We need the port end of a hose coupling that hangs on a vessel's clamped flange. Take the flange's sealing face as zero.

At zero it is an ISO 2861 KF16 flange: 30 mm outside, rim 3, back 15°, recess 17.2 x 2.5, bore 16. Behind the taper, the clamp needs everything under 20 mm diameter up to 9 mm.

At 20 mm it meets the flat rear face of the coupling's housing, a 32 mm hexagon in 316L with a 19 mm bore. The two are never parted again. The joint can be reached only from outside, must hold 0.01 mbar and may leave no crevice inside.

Its walls and weld must hold 50 bar, and it carries a straight pull of 600 N. The line itself may carry no more than 1.5 bar above atmosphere, the limit of the clamped KF joint. Solvents, glycol coolant and mild alkali pass through at 0 to 110 °C. Quantity: 500 a year.

A permanent, vacuum-tight joint reached from outside means a weld, so the stub is 316L like the housing. It is turned from bar from both ends, and the sealing face is faced, not parted off.

The neck is 19 mm, and with its fillet it is still under 20 mm at 9 mm, which clears the clamp. Its wall is 1.5 mm, and 50 bar gives 5 × 16/(2 × 1.5) = 27 MPa. That is for the stub alone: the clamped joint must never see 50 bar, and the line needs its pressure limited to 1.5 bar. Behind it a 22.5 mm boss gives the weld more metal.

The boss is bevelled at 30° to the axis, down to 20 mm at the joint. The bore flares from 16 to 18 mm there, so the root is 1 mm thick and can be melted through from outside. A pilot, 18.95 mm and 0.8 long, centres the stub in the 19 mm bore and melts into the root, so no crevice is left.

CAD program (build123d, mm):

```python
"""Flange stub."""

from math import radians, tan
from build123d import *

EDGE = 0.3  # broken edges
PLAY = 0.05  # of close fits, on the diameter
FLANGE_D, FLANGE_RIM, FLANGE_TAPER = 30, 3, 15
RECESS_D, RECESS_L, FLANGE_BORE = 17.2, 2.5, 16
NECK_D, NECK_END, NECK_R = 19, 9.5, 0.6
BOSS_D, STUB_L = 22.5, 20
WELD_ROOT_D, WELD_BORE, BEVEL, PILOT_L, PILOT_R = 20, 18, 30, 0.8, 0.2
ADAPTER_BORE = 19
FLANGE_BACK = FLANGE_RIM + (FLANGE_D - NECK_D) / 2 * tan(radians(FLANGE_TAPER))
PILOT_D, PILOT_END = ADAPTER_BORE - PLAY, STUB_L + PILOT_L


def run(large, small, angle):
    """Length of a cone between two diameters."""
    return (large - small) / 2 / tan(radians(angle))


FLANGE = [(RECESS_D + 2 * EDGE, 0), (FLANGE_D, 0, EDGE), (FLANGE_D, FLANGE_RIM, EDGE), (NECK_D, FLANGE_BACK, NECK_R)]
BOSS = [(NECK_D, NECK_END, NECK_R), (BOSS_D, NECK_END, EDGE)]
PILOT = [(PILOT_D, PILOT_END), (PILOT_D, STUB_L, PILOT_R), (WELD_ROOT_D, STUB_L),
         (BOSS_D, STUB_L - run(BOSS_D, WELD_ROOT_D, BEVEL))]
RECESS = [FLANGE[0], (RECESS_D, EDGE), (RECESS_D, RECESS_L), (FLANGE_BORE, RECESS_L)]
FLARE = [(WELD_BORE, PILOT_END), (WELD_BORE, STUB_L), (FLANGE_BORE, STUB_L - run(WELD_BORE, FLANGE_BORE, BEVEL))]


def section(*corners):
    """Half section of a turned shape about z."""
    with BuildSketch(Plane.XZ) as half:
        with BuildLine():
            Polyline([(d / 2, z) for d, z, *_ in corners], close=True)
        make_face()
        for d, z, *radius in corners:
            if radius:
                fillet(half.vertices().sort_by_distance((d / 2, z))[0], *radius)
    return half.sketch


with BuildPart() as stub:
    revolve(section(*FLANGE, *BOSS, *PILOT[::-1], *FLARE, *RECESS[:0:-1]), Axis.Z)

result = stub.part
```
